- Fixed base of a 6 kg robot arm; it houses the first axis's drive and the cable entry.
- Datum: floor level on the vertical turning axis, x forward, mm.
- Floor: M10 bolts on a 155 square, 6 mm dowels at (86, ±61).
- Reducer: Ø142 flange seated at z 173, Ø100 pilot below it, twelve M5 on Ø132.
- The turning shoulder starts at z 200. A 4 mm pin sets its zero: it stands at (84, 0), in a groove 8 mm deep in each part.
- First axis's stop: a block on the reducer's flange, out to radius 74 and up to z 199.3; the shoulder's blade, which hangs to z 191, runs against it.
- Motor plate: top face at z 134.35, M5 at (-88, 38), (-45, 44), (-8, -58). The 80 mm square motor hangs at (-59, -10) down to z 8.
- Cable clip and earth: M5 at (26, -57) and (36, 46), same level.
- Rear panel: 121 × 168, face at x -118.5, centre z 92, M4 on 108 × 154; hands and plugs pass behind it.
- A thin plate closes the underside.
- Loads: 350 N·m tilt, 157 N·m twist from the drive; a crash into the stop brings up to 14 kN at radius 61, or 850 N·m of twist.
- Oil mist; 800 a year.

A hollow body with a deck, a rear box and bosses at several levels suits a cored sand casting, and 800 a year pays for the pattern. I choose A356 with 7 mm walls and 1° of draft, drawn along the axis.

The reducer sits on an 8 mm deck, threaded right through for its M5 screws. The motor plate, clip and earth lead get bosses that hang from the deck and are faced to one level. The column ends at z 199, 1 mm under the shoulder.

Along the foot's diagonal the tilt pulls a bolt with 350 / 0.219 = 1.6 kN, easy for M10. A crash into the stop pushes across each anchor bolt with 850 / (4 × 0.11) = 1.9 kN; at 40 N·m an M10 clamps with 20 kN and holds 3 kN by friction. Across each of the reducer's screws it brings 850 / (12 × 0.066) = 1.1 kN. At 5 N·m an M5 holds only 0.75 kN by friction, so the flange can slip by the play of its holes before the screws bear, and the zero must be checked after a crash. The foot is 16 mm thick and relieved by 2 mm in a cross, so it stands on four 43 mm corner pads and doesn't rock. The rear box has a 94 × 140 window for hands and plugs, with a recess round it for a gasket. A 6 mm deep seat underneath keeps the closing plate off the floor.

The model, in FreeCAD:

```python
"""Pedestal."""

import FreeCAD as App
import Part
from FreeCAD import Vector
import math

DRAFT = 1
STOCK = 2
PRINT = 22
LEAD = 0.5
MARK_W = 4
MARK_L = 8
J1_MARK = 84
GASKET_GAP = 1
GASKET_WIDTH = 5
STOUT = 6.35
PITCH = {2.5: 0.45, 3: 0.5, 4: 0.7, 5: 0.8, 6: 1, 8: 1.25, 10: 1.5}
CLEAR = {2.5: 2.9, 3: 3.4, 4: 4.5, 5: 5.5, 6: 6.6, 8: 9, 10: 11}
UP, DOWN, FORWARD = Vector(0, 0, 1), Vector(0, 0, -1), Vector(1, 0, 0)


def ring(pcd, count, centre=(0, 0), first=0.5):
    """Points on a bolt circle; the first lies `first` steps from the x axis."""
    turns = [math.tau * (k + first) / count for k in range(count)]
    return [(centre[0] + pcd / 2 * math.cos(t), centre[1] + pcd / 2 * math.sin(t)) for t in turns]


def corners(a, b, centre=(0, 0)):
    return [(centre[0] + i * a / 2, centre[1] + j * b / 2) for i, j in ((1, 1), (-1, 1), (-1, -1), (1, -1))]


# hat type: bears 580 N m of tilt, and J2's peak brings 350
R32H_D, R32H_PCD, R32H_SCREW, R32H_SCREWS, R32H_COVER_D = 142, 132, 5, 12, 100
FOOT, FOOT_H, FOOT_R, FOOT_PAD, FOOT_RELIEF = 197, 16, 20, 43, 2
ANCHORS, ANCHOR_SEAT = corners(155, 155), 14
FOOT_DOWELS = [(86, 61), (86, -61)]
COLUMN_R, COLUMN_WALL, COLUMN_TOP = 88.5, 7, 199
BOX_BACK, BOX_HALF, BOX_BOTTOM, BOX_TOP, BOX_INSIDE = -118.5, 63.5, 6, 178, -108
DECK_UNDER, J1_SEAT = 165, 173
J1_MOTOR_Z = 128
J1_PLATE_SCREWS = [(-88, 38), (-45, 44), (-8, -58)]
SPACER_AT = (26, -57)
BASE_EARTH = (36, 46)
BOSS_Z, DECK_BOSSES = J1_MOTOR_Z + STOUT, [*J1_PLATE_SCREWS, SPACER_AT, BASE_EARTH]
BOTTOM_R, BOTTOM_SCREWS = 92, ring(173, 6, first=0.5)[:2] + ring(173, 6, first=0.5)[4:] + [(-114, 30), (-114, -30)]
PANEL_Z = 92
WINDOW_W = 94
WINDOW_H = 140
PANEL_SCREWS = corners(108, 154, (0, PANEL_Z))


def inset(height, draft):
    return height * math.tan(math.radians(draft))


def wrap(arcs, z, margin=0):
    """A closed wire of arcs (x, y, r, from, to), joined by lines; an arc that runs clockwise is a hollow curve."""
    runs = []
    for x, y, r, start, end in arcs:
        r += -margin if end > start else margin
        turns = [math.radians(t) for t in (start, (start + end) / 2, end)]
        runs.append([Vector(x + r * math.cos(t), y + r * math.sin(t), z) for t in turns])
    edges = []
    for a, b in zip(runs, runs[1:] + runs[:1]):
        edges.append(Part.Arc(*a).toShape())
        if (a[2] - b[0]).Length > 1e-6:
            edges.append(Part.LineSegment(a[2], b[0]).toShape())
    return Part.Wire(edges)


def prism(arcs, start, end, draft):
    """The outline drawn from one level to another, narrowing by the draft."""
    far = wrap(arcs, end, inset(abs(end - start), draft))
    return Part.makeLoft([wrap(arcs, start), far], True, True)


def rod(d, start, end, at=(0, 0), draft=DRAFT):
    height = abs(end - start)
    return Part.makeCone(d / 2, d / 2 - inset(height, draft), height, Vector(*at, start), UP if end > start else DOWN)


def rectangle(a0, a1, b0, b1, z):
    return Part.makePolygon([Vector(a0, b0, z), Vector(a1, b0, z), Vector(a1, b1, z), Vector(a0, b1, z), Vector(a0, b0, z)])


def pedestal_plan(radius, back, half, r):
    """The arcs round the column and its box, with the corners rounded."""
    y = half + r
    x = -math.sqrt((radius + r) ** 2 - y ** 2)
    t = math.degrees(math.atan2(y, x))
    return [
        (0, 0, radius, -t, t),
        (x, y, r, t + 180, 270),
        (back + r, half - r, r, 90, 180),
        (back + r, r - half, r, 180, 270),
        (x, -y, r, 90, 180 - t),
    ]


def window(start, end, margin=0):
    a, b = WINDOW_W + 2 * margin, WINDOW_H + 2 * margin
    block = Part.makeBox(end - start, a, b, Vector(start, -a / 2, PANEL_Z - b / 2))
    return block.makeFillet(8 + margin, [e for e in block.Edges if e.BoundBox.XLength > 0.5])


def level(spots, z):
    return [Vector(x, y, z) for x, y in spots]


def turned(profile, at, way):
    """A round tool from points (r, depth), sunk from `at` along `way`."""
    pieces = []
    for (r0, d0), (r1, d1) in zip(profile, profile[1:]):
        if d1 > d0:
            base = at + way * d0
            if r0 == r1:
                pieces.append(Part.makeCylinder(r0, d1 - d0, base, way))
            else:
                pieces.append(Part.makeCone(r0, r1, d1 - d0, base, way))
    return pieces[0].multiFuse(pieces[1:])


def ream(depth, d, spots, way, lead=0.3):
    r, pilot = d / 2, round(d) / 2 - 0.1
    profile = [(r + lead, 0), (r, lead), (r, depth), (pilot, depth), (pilot, depth + 1), (0, depth + 1 + 0.6 * pilot)]
    return [turned(profile, spot, way) for spot in spots]


def tap(depth, size, spots, way, through=False):
    r, core = size / 2, (size - PITCH[size]) / 2
    depth += through * 2 * PITCH[size]
    drilled = depth + 2 * PITCH[size]
    profile = [(r, 0), (r, depth), (core, depth), (core, drilled), (0, drilled + 0.6 * core)]
    return [turned(profile, spot, way) for spot in spots]


def pedestal_outer():
    parting = BOX_BOTTOM - STOCK
    i = inset(BOX_TOP - parting, DRAFT)
    box = Part.makeLoft([
        rectangle(BOX_BACK - 5, 0, -BOX_HALF, BOX_HALF, parting),
        rectangle(BOX_BACK - 5 + i, -i, -BOX_HALF + i, BOX_HALF - i, BOX_TOP),
    ], True, True)
    box = box.makeFillet(8, [e for e in box.Edges if e.BoundBox.ZMin > BOX_TOP - 0.01 and e.BoundBox.XLength > 1])
    body = rod(2 * COLUMN_R, parting, COLUMN_TOP + STOCK).fuse(box).removeSplitter()
    meeting = [
        e for e in body.Edges
        if parting + 1 < e.CenterOfMass.z < BOX_TOP + 1
        and -COLUMN_R < e.CenterOfMass.x < -BOX_HALF / 2
        and not isinstance(e.Curve, Part.Line)
    ]
    body = body.makeFillet(7, meeting)

    c = FOOT / 2 - FOOT_R
    foot = [(c, c, FOOT_R, 0, 90), (-c, c, FOOT_R, 90, 180), (-c, -c, FOOT_R, 180, 270), (c, -c, FOOT_R, 270, 360)]
    upper = prism(foot, parting, FOOT_H, DRAFT)
    upper = upper.makeFillet(4, [e for e in upper.Edges if e.BoundBox.ZMin > FOOT_H - 0.01])
    body = body.multiFuse([upper, prism(foot, parting, -STOCK, DRAFT)]).removeSplitter()

    collar = Part.makeCylinder(COLUMN_R + 4, 5, Vector(0, 0, FOOT_H - 1))
    collar = collar.cut(Part.makeTorus(COLUMN_R + 4, 4.4, Vector(0, 0, FOOT_H + 4.2)))
    return body.fuse(collar).removeSplitter()


def pedestal_core():
    parting, top = BOX_BOTTOM - STOCK, COLUMN_TOP + STOCK
    plan = pedestal_plan(COLUMN_R - COLUMN_WALL, BOX_INSIDE - 1, BOX_HALF - COLUMN_WALL, 8)
    core = prism(plan, parting, DECK_UNDER, DRAFT)
    core = core.makeFillet(4, [e for e in core.Edges if e.BoundBox.ZMin > DECK_UNDER - 0.01])
    core = core.fuse(prism(plan, parting, -PRINT, 3))
    for spot in DECK_BOSSES:
        core = core.cut(rod(15, DECK_UNDER + 1, BOSS_Z - STOCK, spot))

    throat = Part.makeCylinder(R32H_COVER_D / 2 - STOCK, top - DECK_UNDER + 1, Vector(0, 0, DECK_UNDER - 1))
    well = rod(156, top, J1_SEAT + STOCK)
    well = well.makeFillet(3, [e for e in well.Edges if e.BoundBox.ZMax < J1_SEAT + STOCK + 0.01])
    return core.multiFuse([throat, well, rod(156, top, top + PRINT, draft=3), window(BOX_BACK - 8, -100)]).removeSplitter()


def make_pedestal():
    cuts = []

    # foot
    cuts.append(Part.makeBox(FOOT + 2, FOOT + 2, STOCK, Vector(-FOOT / 2 - 1, -FOOT / 2 - 1, -STOCK)))

    # relief between the pads
    a, b = FOOT + 18, FOOT - 2 * FOOT_PAD
    relief = Part.makeBox(a, b, FOOT_RELIEF, Vector(-a / 2, -b / 2, 0))
    relief = relief.fuse(Part.makeBox(b, a, FOOT_RELIEF, Vector(-b / 2, -a / 2, 0))).removeSplitter()
    inner = [e for e in relief.Edges if max(abs(e.CenterOfMass.x), abs(e.CenterOfMass.y)) < b / 2 + 0.1]
    cuts.append(relief.makeFillet(8.5, inner))

    # bottom plate seat
    plate = wrap(pedestal_plan(BOTTOM_R + 1, BOX_BACK - 15, BOX_HALF + 3, 8.5), 0)
    cuts.append(Part.Face(plate).extrude(Vector(0, 0, BOX_BOTTOM)))

    # anchor holes, foot dowels and bottom plate screws
    cuts += [Part.makeCylinder(CLEAR[10] / 2, FOOT_H, spot) for spot in level(ANCHORS, 0)]
    cuts += ream(8, 6, level(FOOT_DOWELS, 0), UP)
    cuts += tap(6, 3, level(BOTTOM_SCREWS, BOX_BOTTOM), UP)

    # deck bosses
    cuts += [Part.makeCylinder(8, BOSS_Z - J1_MOTOR_Z, spot) for spot in level(DECK_BOSSES, J1_MOTOR_Z)]
    cuts += tap(11, 5, level(DECK_BOSSES, BOSS_Z), UP)

    # column top
    cuts.append(Part.makeCylinder(COLUMN_R, STOCK, Vector(0, 0, COLUMN_TOP)))

    # reducer face, pilot and screws
    cuts.append(Part.makeCylinder(R32H_D / 2 + 2, STOCK, Vector(0, 0, J1_SEAT)))
    r = R32H_COVER_D / 2
    cuts.append(turned([(r + LEAD, 0), (r, LEAD), (r, J1_SEAT - DECK_UNDER)], Vector(0, 0, J1_SEAT), DOWN))
    cuts += tap(J1_SEAT - DECK_UNDER, R32H_SCREW, level(ring(R32H_PCD, R32H_SCREWS), J1_SEAT), DOWN, through=True)

    # zero mark
    cuts.append(Part.makeCylinder(MARK_W / 2, MARK_L, Vector(J1_MARK, 0, COLUMN_TOP - MARK_L)))
    cuts.append(Part.makeBox(COLUMN_R + 3 - J1_MARK, MARK_W, MARK_L, Vector(J1_MARK, -MARK_W / 2, COLUMN_TOP - MARK_L)))

    # anchor heads
    cuts += [Part.makeCylinder(10.5, FOOT_H + 2 - ANCHOR_SEAT, spot) for spot in level(ANCHORS, ANCHOR_SEAT)]

    # panel face, gasket recess and panel screws
    cuts.append(Part.makeBox(6, 2 * BOX_HALF + 2, BOX_TOP + 1, Vector(BOX_BACK - 6, -BOX_HALF - 1, 0)))
    cuts.append(window(BOX_BACK, BOX_BACK + GASKET_GAP, GASKET_WIDTH))
    cuts += tap(7, 4, [Vector(BOX_BACK, y, z) for y, z in PANEL_SCREWS], FORWARD)

    part = pedestal_outer().cut(pedestal_core())
    for cut in cuts:
        part = part.cut(cut)
    return part.removeSplitter()


result = make_pedestal()
Part.show(result)
```
